Design the plate behind the plastic front of a UPS. Datum: middle of the case's front bottom edge; x right, y back, z up, in mm. The plate's face is y = 0.

- Case inside: x = ±218, z = 1 to 85.5. M3 screws enter at y = 8: floor x = 0, 204; top x = 0, ±204; sides z = 35.5.
- M4 ear screws enter both sides at y = 17.5 and 43, z = 18.75 and 67.75.
- A battery pack slides through x = -205 to -49.5, from the floor to z = 74.3.
- Its retainer needs M3 threads at (x, z) = (-210.5, 64), (-42, 24).
- The removable front has snap arms at z = 43.25, 13.9 wide where they pass the plate, catching outward on edges at x = -212 and 39, and a 5 wide peg at (-210.5, 19.25).
- The fixed front has screw bosses at (140.5 and 192.5, 17.25 and 69.25), (45.3, 43.25), and a 30 diameter sleeve at (166.5, 43.25).
- Lead bush: hole 20.6, flats 18.5, at (18, 60).
- 6 l/s of air enters; no 12 mm finger may.
- 20,000 yearly.

Nearly every feature here is a hole at a fixed place, which suits one stamping in 1 mm DC01 steel, bent and powder coated.

The plate measures 435.4 x 83.9 mm over its flanges, which stand 0.3 mm inside the case all round. At 436 x 84.5 mm it would fill the case exactly, and some 0.08 mm of powder on each face of plate and case would make it about 0.3 mm too big both ways. Now 0.14 mm stays free on each side, and the case screws draw the gap shut.

This brings the underside of the top flange down to z = 84.2. The roof of the battery bay has an edge turned up at x = -50 that reaches z = 84.3, and the flange would hit it as the plate goes on from the front. A notch 4 mm wide therefore lets this edge through, with 1.5 mm free on each side. It runs through the bend as well, since the edge begins only 1 mm behind the plate. At the notch only 8.1 mm of flat sheet is left above the pack's opening, and a knock could bend it, so the plate is carried by both ends until the case screws hold it.

The pack's opening is 0.3 mm wider than the bay on each side and at the top, so the pack does not catch on its edge. It runs out through the bottom edge, so there is no sill to lift the pack over. The bottom flange therefore exists only to the right of the bay.

The side flanges reach 50 mm back to hold both rows of M4 clinch nuts; the others are 15 mm. The case screws use extruded M3 collars, since 1 mm of sheet alone gives two turns of thread.

Air enters through 197 holes of 5 mm at a pitch of 6.5 mm. Their 38.7 cm2 gives 1.6 m/s at 6 l/s. The right snap slot is 9 mm wide, so the front can swing out by its left end, and still stops a 12 mm finger.

CAD program (FreeCAD, mm):

```python
"""Front plate."""

import FreeCAD as App
import Part
from FreeCAD import Vector
import math

W = 438
H = 86.5
MID = H / 2
T = 1  # all steel sheet; bends have an inside radius of T
INSET = T + 0.3  # from the case's outside to the flanges: its sheet, and room for the powder on both
RELIEF = 2.5 * T
M3_CLEAR = 3.4
COLLAR = 1.1
CLINCH_M3, CLINCH_M4 = (4.2, 6.3, 1.5), (5.4, 7.9, 2)  # hole, body and height of a clinch nut
EAR_YS, EAR_ZS = (17.5, 43), (MID - 24.5, MID + 24.5)  # M4 for the ears of a 19 inch rack (EIA-310, 2U)
FRONT_Y, FRONT_XS, SIDE_Z = 8, (-204, 0, 204), 35.5
FRONT_FLANGE, EAR_FLANGE = 15, 50
VENT, VENT_PITCH = 5, 6.5
VENT_FIELDS = [(-5, 27, 9, 6), (92, MID, 13, 11)]  # x, z, columns, rows
BUSH, BUSH_D, BUSH_FLATS = (18, 0, 60), 20.6, 18.5  # strain relief of the battery leads
BAY_XS = (-205, -49.5)
BAY_TOP = 74.3
MOUTH = 0.3
ROOF_NOTCH = 4  # lets the upturned edge of the bay's roof through the top flange
BAY_X = sum(BAY_XS) / 2
CAPTIVES = [(-210.5, 64), (-42, 24)]
ARMS = ((-212, -1), (39, 1))  # snap arms: the edge that catches, and its side
ARM_W = 14.3
ARM_SLOTS = (4.2, 9)
GUIDE_PEG = (-210.5, -24)
GUIDE_PEG_W = 5
DISPLAY_X = 166.5
SLEEVE_D = 30
BEZEL_BOSSES = [(DISPLAY_X + u, v) for u in (-26, 26) for v in (-26, 26)] + [(45.3, 0)]
X, Y, Z = Vector(1, 0, 0), Vector(0, 1, 0), Vector(0, 0, 1)


def flange(corner, out, width, height, t=T):
    """An edge flange; corner is the middle of the outside corner, from which height is measured."""
    along = out.cross(Y)
    origin = corner - along * (width / 2)

    def at(u, v):
        return origin + out * u + Y * v

    def bend(r):
        return at(-2 * t + r * math.sqrt(0.5), 2 * t - r * math.sqrt(0.5))

    wire = Part.Wire([
        Part.LineSegment(at(-3 * t, 0), at(-2 * t, 0)).toShape(),
        Part.Arc(at(-2 * t, 0), bend(2 * t), at(0, 2 * t)).toShape(),
        Part.LineSegment(at(0, 2 * t), at(0, height)).toShape(),
        Part.LineSegment(at(0, height), at(-t, height)).toShape(),
        Part.LineSegment(at(-t, height), at(-t, 2 * t)).toShape(),
        Part.Arc(at(-t, 2 * t), bend(t), at(-2 * t, t)).toShape(),
        Part.LineSegment(at(-2 * t, t), at(-3 * t, t)).toShape(),
        Part.LineSegment(at(-3 * t, t), at(-3 * t, 0)).toShape(),
    ])
    return Part.Face(wire).extrude(along * width)


def pierce(d, points):
    return [Part.makeCylinder(d / 2, T, Vector(x, 0, z), Y) for x, z in points]


def collars(body, way, d, points):
    """Extruded, tapped holes that stand on the sheet's face."""
    for point in points:
        body = body.fuse(Part.makeCylinder((d + T) / 2, min(COLLAR, 0.4 * d), point, way))
        body = body.cut(Part.makeCylinder(d / 2, 4 * COLLAR, point - way * (2 * COLLAR), way))
    return body


def opening(x, z, width, height, r=0.5):
    box = Part.makeBox(width, T, height, Vector(x - width / 2, 0, z - height / 2))
    return box.makeFillet(r, [e for e in box.Edges if abs(e.tangentAt(e.FirstParameter).y) > 0.9])


edge, start = W / 2 - INSET, BAY_XS[1] + 4

plate = Part.makeBox(
    2 * (edge - RELIEF), T, H - 2 * (INSET + RELIEF), Vector(RELIEF - edge, 0, INSET + RELIEF)
)
plate = plate.cut(opening(BAY_X, 0, BAY_XS[1] - BAY_XS[0] + 2 * MOUTH, 2 * (BAY_TOP + MOUTH), 1))
for (x, side), wide in zip(ARMS, ARM_SLOTS):
    plate = plate.cut(opening(x - side * wide / 2, MID, wide, ARM_W))
plate = plate.cut(opening(GUIDE_PEG[0], MID + GUIDE_PEG[1], GUIDE_PEG_W + 0.4, 5))
hole = Part.makeCylinder(BUSH_D / 2, T, Vector(*BUSH), Y).common(
    Part.makeBox(BUSH_FLATS, T, H, Vector(BUSH[0] - BUSH_FLATS / 2, 0, BUSH[2] - H / 2))
)
plate = plate.cut(hole)

plate = plate.fuse(flange(Vector(0, 0, H - INSET), Z, 2 * (edge - RELIEF), FRONT_FLANGE))
plate = plate.cut(
    Part.makeBox(
        ROOF_NOTCH,
        FRONT_FLANGE,
        2 * RELIEF,
        Vector(BAY_XS[1] - T / 2 - ROOF_NOTCH / 2, 0, H - INSET - RELIEF),
    )
)
plate = plate.fuse(
    flange(Vector((start + edge - RELIEF) / 2, 0, INSET), Z * -1, edge - RELIEF - start, FRONT_FLANGE)
)
for side in (-1, 1):
    plate = plate.fuse(
        flange(Vector(side * edge, 0, MID), X * side, H - 2 * (INSET + RELIEF), EAR_FLANGE)
    )
    plate = collars(plate, X * -side, 3, [Vector(side * (edge - T), FRONT_Y, SIDE_Z)])
plate = plate.cut(
    [Part.makeCylinder(CLINCH_M4[0] / 2, W, Vector(-W / 2, y, z), X) for y in EAR_YS for z in EAR_ZS]
)
plate = collars(plate, Z * -1, 3, [Vector(x, FRONT_Y, H - INSET - T) for x in FRONT_XS])
plate = collars(plate, Z, 3, [Vector(x, FRONT_Y, INSET + T) for x in FRONT_XS[1:]])

plate = plate.cut(pierce(CLINCH_M3[0], CAPTIVES))
plate = plate.cut(pierce(M3_CLEAR, [(x, MID + v) for x, v in BEZEL_BOSSES]))
plate = plate.cut(pierce(SLEEVE_D + 1, [(DISPLAY_X, MID)]))
for x, z, columns, rows in VENT_FIELDS:
    vents = [
        (x + (i - (columns - 1) / 2) * VENT_PITCH, z + (j - (rows - 1) / 2) * VENT_PITCH)
        for i in range(columns)
        for j in range(rows)
    ]
    plate = plate.cut(pierce(VENT, vents))

result = plate.removeSplitter()
Part.show(result)
```
